When someone pushes a coupling on a servo motor's shaft, up to 200 N tries to drive the front bearing out of its housing, and this part holds it. The bearing's outer ring is 47 mm across and stands 0.08 to 0.2 mm proud of the housing's hub face. Three M3 threads lie on a 56 mm circle at 90, 210 and 330 degrees, and the face is machined to 68 mm across. Inside 40 mm diameter everything turns or is the bearing's seal, and must stay free. The winding begins 3.8 mm beyond the bearing's face, screw heads included. The space is dry and warm; 6,000 a year.

With 3.8 mm of depth for plate and screw heads, a flat ring is the obvious form. I stamp it from 1.52 mm DC01 in a compound die, so that bore, rim and holes are cut together, and zinc plate it. Low button heads of 1.65 mm bring the total to about 3.2 mm.

The 41 mm bore clears the turning parts and covers the outer 3 mm of the bearing's ring all round. The rim is 66 mm, which leaves 3.3 mm of metal outside the 3.4 mm screw holes.

Because the ring stands proud, the plate touches it before it touches the hub. Tightening the screws bends the plate slightly, and it goes on pressing like a spring across the whole spread of 0.08 to 0.2 mm. The push of 200 N comes to 67 N a screw.

The model, in build123d:

```python
"""Bearing keeper."""

import math
from build123d import *

KEEPER_D, KEEPER_BORE, KEEPER_T = 66, 41, 1.52
KEEPER_CIRCLE = 56
KEEPER_HOLE = 3.4
KEEPER_ANGLES = (90, 210, 330)


def polar(radius, degrees):
    return radius * math.cos(math.radians(degrees)), radius * math.sin(math.radians(degrees))


with BuildPart() as keeper:
    with BuildSketch():
        Circle(KEEPER_D / 2)
        Circle(KEEPER_BORE / 2, mode=Mode.SUBTRACT)
        with Locations(*[polar(KEEPER_CIRCLE / 2, a) for a in KEEPER_ANGLES]):
            Circle(KEEPER_HOLE / 2, mode=Mode.SUBTRACT)
    extrude(amount=KEEPER_T)

result = keeper.part
```
